A steel plate full of sockets closes the back of a robot's electrical box. This part seals the joint, and fitters open it now and then.
- Datum: the opening's centre, 92 mm above the floor.
- The iron box has an opening of 486 × 92 mm with 10 mm corners. Round it runs a rebate of 506 × 112 mm with 20 mm corners, 3.5 mm deep.
- The plate is flat, 3 mm thick, and comes down metal to metal on the face round the rebate.
- Six M6 screws hold it: four at the corners of a 518 × 124 mm rectangle and one in the middle of each long side.
- Dust and splashing water, IP54; some oil mist.
- 800 a year.

The plate stops on metal, so the rebate's depth sets the squeeze, whatever the fitter's torque. Closed-cell foam 5 mm thick is pressed to 3.5 mm, which is 30 %. Foam that soft also suits a thin plate with 259 mm between screws, where a hard rubber would bow it outward. The foam is of chloroprene rubber, which withstands oil mist; EPDM would swell in it.

The ring measures 505 × 111 mm outside, 0.5 mm clear of the rebate's wall all round, so it drops in without buckling. Its inner edge follows the opening, which leaves a strip 9.5 mm wide. All the screws lie outside it, so it has no holes to leak.

A steel-rule die cuts it in one stroke as a closed ring, with no glued joint at the corners.

The model, in CadQuery:

```python
"""Connector gasket. The origin lies at floor level, 92 mm below the opening's centre; y points up, and z from the plate into the box."""

import cadquery as cq

FOAM = 5
GASKET_PLAY = 0.5

PANEL = (0, 92)
size, corner, wide = (506, 112), 20, 10  # it lies in a rebate round an opening, inside the screws


def gasket_plan(more=0):
    return (
        cq.Workplane("XY")
        .center(*PANEL)
        .rect(size[0] + 2 * more, size[1] + 2 * more)
        .extrude(FOAM)
        .edges("|Z")
        .fillet(corner + more)
    )


opening = gasket_plan(-wide)
body = gasket_plan(-GASKET_PLAY).cut(opening)

result = body
```
